A plate is needed under two pulse valves, on top of a sheet steel arm.

- Datum: midpoint between the valves, x toward the arm's root.
- Valves: centred at y = ±45. Each stands on its own 6 mm base, held by two M5 screws at x = ±7, y = ±18. These pass through the plate into threads in the arm.
- Arm: flat top from x = -30 to 136, y = ±56. It has four more M5 threads, at x = 41 and 116, y = ±20. An upright stands at x = 182.
- Gas joints: two ports of each valve lie along x, 17 mm above the plate. Their 19 mm nuts lie between 27 and 48 mm from the valve's centre and are tightened with a spanner. A third port points outward along y, its nut starting at y = ±72.
- An M5 thumb screw enters from below at x = 146, y = -52.
- Hand load: 150 N down on the free end.
- 60 a year.

The plate ties both valves to the arm and gives them a flat seat wider than the arm itself. It is 4 mm aluminium 6061-T6, laser-cut. That is light at the end of a cantilever, needs no paint, and is thick enough for five turns of the M5 thumb screw thread.

It measures 214 x 150 mm, from x = -59 to 155. Eight 5.5 mm holes let the valve and plate screws through to the arm's threads.

A spanner on the port nuts would foul a solid plate 17 mm below their axis. Four windows of 24 x 28 mm, centred at x = ±37.5, y = ±45, open the space under the nuts. Over the arm this gives 21 mm.

The free end overhangs the arm by 29 mm. Across the windows 94 mm of width remains, or 251 mm³, so 150 N gives about 17 MPa.

The model, in build123d:

```python
"""Valve plate. Built about the point midway between the valves."""

from build123d import *

SIDES = (-1, 1)
CLEAR = {3: 3.4, 4: 4.5, 5: 5.5, 6: 6.6, 16: 17.5}
VALVE_PLATE_X, VALVE_PLATE_W, VALVE_PLATE_T = (100, 314), 150, 4
VALVE_PLATE_SCREWS = [(x, 20 * s) for x in (200, 275) for s in SIDES]
THUMB_SCREW_AT = (305, -52)
SPANNER_WINDOW, SPANNER_WINDOW_X = (24, 28), 37.5  # under the nuts of the face seals
ALD_BASE_SCREWS = [(7 * s, 27) for s in SIDES]
ALD_X = 159
ALD_PITCH = 90


def corners(length, width):
    return [(sx * length / 2, sy * width / 2) for sx in SIDES for sy in SIDES]


def boss(d, z0, z1, mode=Mode.ADD):
    with Locations((0, 0, (z0 + z1) / 2)):
        Cylinder(d / 2, abs(z1 - z0), mode=mode)


def bore(d, z0, z1):
    boss(d, z0, z1, Mode.SUBTRACT)


def holes(d, places, z0, z1, plane=Plane.XY):
    with Locations(plane), Locations(*places):
        bore(d, z0, z1)


ALD_SCREWS = [(ALD_X + x, s * (ALD_PITCH / 2 - y)) for s in reversed(SIDES) for x, y in ALD_BASE_SCREWS]

with BuildPart() as plate:
    with BuildSketch():
        with Locations((sum(VALVE_PLATE_X) / 2 - ALD_X, 0)):
            RectangleRounded(VALVE_PLATE_X[1] - VALVE_PLATE_X[0], VALVE_PLATE_W, 4)
        with Locations(*corners(2 * SPANNER_WINDOW_X, ALD_PITCH)):
            RectangleRounded(*SPANNER_WINDOW, 3, mode=Mode.SUBTRACT)
    extrude(amount=VALVE_PLATE_T)
    with Locations((-ALD_X, 0)):
        holes(CLEAR[5], VALVE_PLATE_SCREWS + ALD_SCREWS, 0, VALVE_PLATE_T)
        holes(5, [THUMB_SCREW_AT], 0, VALVE_PLATE_T)

result = plate.part
```
